Battery and recording camera ride on the top deck of a racing quadcopter. Positions are from the deck's centre, x across and y to the tail, in mm.

- Eight posts below, M3 screws at (±17, ±28.5) and (±15.5, ±79).
- A camera holder stands under the nose at y = −73.5. Its two tabs, 8.3 × 1.5, come up at x = ±9.1.
- Two rubber dampers at (0, −41.5) and (0, −59.5) carry the recording camera, 0.5 N. Each has an 8.8 neck and a 1.3 wide groove that should be slightly squeezed.
- Buyers with heavier cameras use four 6 mm damping balls on 21 × 28.5, centred at (0, −50.5).
- The battery weighs 1.6 N, three times that in a hard landing, and takes a 20 mm strap.
- The aerial needs a 3 mm hole at the tail, at (0, 81.5).
- Propeller tips sweep to x = ±35; stay within ±30.

Yearly need: 5,000.

The load is light and the posts are close, so thin sheet will do: 1.5 mm phenolic laminate, routed. With the battery's 4.8 N landing load at the middle of the 57 mm span between posts, the bending moment is 4.8 × 57 / 4 = 68 N mm. About 33 mm of width is left there between the openings, which gives 68 / (33 × 1.5² / 6), about 5.5 MPa.

The deck is about 178 × 44 mm, well inside the propellers. Strap slots 3 mm wide and 27.5 mm long let a 20 mm strap shift with the battery's balance.

The dampers sit in an hourglass window. Each wide end has four flanks that leave about 8.5 mm for the 8.8 mm neck, and the 1.5 mm sheet fills the 1.3 mm groove tightly. The same window is repeated at the middle and tail and saves weight. The four 6 mm holes stand round the front one. Tab slots, 9.2 × 1.8 mm, are at both ends; the holder uses the front pair.

The part in build123d (millimetres):

```python
"""Top deck."""

from build123d import *

PLATE_T = 1.5
CORNER_R = 1.2
M3_CLEAR = 3.2
TIE_HOLE_D = 3
MID_POST, END_POST = (17, 28.5), (15.5, 79)
DECK_CORNERS = [(22, 32, 100), (18.8, 85, 5.5), (0, 89.3, 20)]
DECK_WINDOW = (0, 24.8, 20.5, 9.5)
STRAP_X, STRAP_SLOT_W, STRAP_SLOT_L = 12.7, 3, 27.5
STRAP_Y = (0, 52)
HOURGLASS = [(1.6, 0, 20), (4.8, 10.2, 2.5), (0, 14.9, 2.5)]
HOURGLASS_PITCH = 50.5
AERIAL_HOLE_Y = 81.5
HOLDER_Y = 73.5
TAB_X = 9.1
TAB_SLOT_L, TAB_SLOT_W = 9.2, 1.8
BALL_PITCH, BALL_HOLE_D = (21, 28.5), 6  # spare holes for the buyer's 6 mm damping balls under a heavier camera


def quartered(x, y):
    """A place and its mirror images about both centre lines."""
    return sorted({(a * x, b * y) for a in (-1, 1) for b in (-1, 1)})


def both_ends(quarter):
    """The corners of a right half from those of its rear quarter."""
    return [(x, -y, r) for x, y, r in reversed(quarter) if y] + quarter


def outline(half):
    """A face that is symmetric about Y, from the corners (x, y, radius) of its right half, front to rear."""
    corners = half + [(-x, y, r) for x, y, r in reversed(half) if x]
    with BuildSketch() as face:
        Polygon(*[(x, y) for x, y, _ in corners], align=None)
        for x, y, r in corners:
            if r:
                fillet(face.vertices().sort_by_distance((x, y, 0))[0], r)
    return face.sketch


POSTS = quartered(*MID_POST) + quartered(*END_POST)

with BuildPart() as deck:
    with BuildSketch():
        add(outline(both_ends(DECK_CORNERS)))
        with GridLocations(0, HOURGLASS_PITCH, 1, 3):
            add(outline(both_ends(HOURGLASS)), mode=Mode.SUBTRACT)
        with Locations(*quartered(*DECK_WINDOW[:2])):
            RectangleRounded(*DECK_WINDOW[2:], CORNER_R, mode=Mode.SUBTRACT)
        with Locations(*[(side * STRAP_X, y) for side in (-1, 1) for y in STRAP_Y]):
            SlotOverall(STRAP_SLOT_L, STRAP_SLOT_W, rotation=90, mode=Mode.SUBTRACT)
        with Locations(*quartered(TAB_X, HOLDER_Y)):
            SlotOverall(TAB_SLOT_L, TAB_SLOT_W, mode=Mode.SUBTRACT)
        with Locations((0, -HOURGLASS_PITCH)), GridLocations(*BALL_PITCH, 2, 2):
            Circle(BALL_HOLE_D / 2, mode=Mode.SUBTRACT)
        with Locations((0, AERIAL_HOLE_Y)):
            Circle(TIE_HOLE_D / 2, mode=Mode.SUBTRACT)
        with Locations(*POSTS):
            Circle(M3_CLEAR / 2, mode=Mode.SUBTRACT)
    extrude(amount=PLATE_T)

result = deck.part
```
